Provide the pivot on which a float arm rocks through 12° on a pool cleaner's neck. Measured from the arm's outer face on the entry side, the arm's first wall ends at 3.6 mm and has a 5.6 mm hole. The neck's lug lies between 4 and 10 mm with a 5.9 mm hole. The arm's second wall and boss run from 10.4 to 20 mm with a 4.8 mm hole. Draft widens the arm's holes outwards, to 5.7 mm at the entry face and 5.1 mm at the boss's end. Lifting the cleaner by its float puts up to 150 N across the pivot. It goes in by thumb, last of all, and must come out again without tools; it stays wet in chlorinated water, and 50,000 are needed each year.

A metal pin would need a clip and could corrode, and 150 N is modest, so one PP moulding does both jobs. The pin is 5.5 mm thick through the first wall and the lug, then 4.7 mm in the boss. The lift is shared by two shear planes, and the thinner one sees 75 N / 17.3 mm² = 4.3 MPa. Bending governs: 75 N on a lever of 1.8 + 0.4 + 1.5 = 3.7 mm gives 278 N·mm in the middle of the lug, and over the 16.3 mm³ of the 5.5 mm section that is 17 MPa, a little over half of the 30 MPa or so at which PP yields.

A 7 mm head stops it on the entry side. At the far end a 1.7 mm slot makes two prongs, whose barbs measure 5.8 mm across and catch behind the boss with 0.3 mm of end play. The slot starts 5.9 mm before the barbs, well clear of the shear planes.

To take it out, the owner pinches the prongs. Flats on two sides of the barbs let the closed tip back through the 4.8 mm hole. The mould's halves part through the axis and meet in the slot.

The part in CadQuery (millimetres):

```python
"""Float pin. Pivot of the float, pushed in by thumb once the arm is over the neck's lug; pinching its prongs frees it."""

import cadquery as cq

PLAY = 0.3
PIN_D, PIN_TIP_D, PIN_HEAD_D = 5.5, 4.7, 7
PIN_BARB, PIN_SLOT, PIN_BOSS_L = 0.55, (1.7, 5), 6
PIVOT_LUG_T = 6
ARM_BOX_W = 14

r, head, grip = PIN_TIP_D / 2, PIN_HEAD_D / 2, ARM_BOX_W + PIN_BOSS_L + PLAY
step = (ARM_BOX_W + PIVOT_LUG_T) / 2 - 0.3
slot_w, slot_l = PIN_SLOT

pin = (
    cq.Workplane("XZ")
    .polyline([(0, -1.4), (head, -1.1), (head, -0.05), (PIN_D / 2, 0), (PIN_D / 2, step), (r, step + 0.5), (r, grip),
               (r + PIN_BARB, grip), (r + PIN_BARB, grip + 0.4), (r - 0.5, grip + 2.2), (0, grip + 2.3)])
    .close()
    .revolve(360, (0, 0, 0), (0, 1, 0))
)

slot = (
    cq.Workplane("XZ")
    .center(0, grip)
    .slot2D(2 * slot_l + slot_w, slot_w, 90)
    .extrude(PIN_HEAD_D / 2, both=True)
)

# flats that let the pinched barb through
flats = (
    cq.Workplane("XY", origin=(0, 0, grip))
    .pushPoints([(0, r + 0.5), (0, -r - 0.5)])
    .rect(PIN_HEAD_D, r + 0.5)
    .extrude(slot_l)
)

result = pin.cut(slot).cut(flats)
```
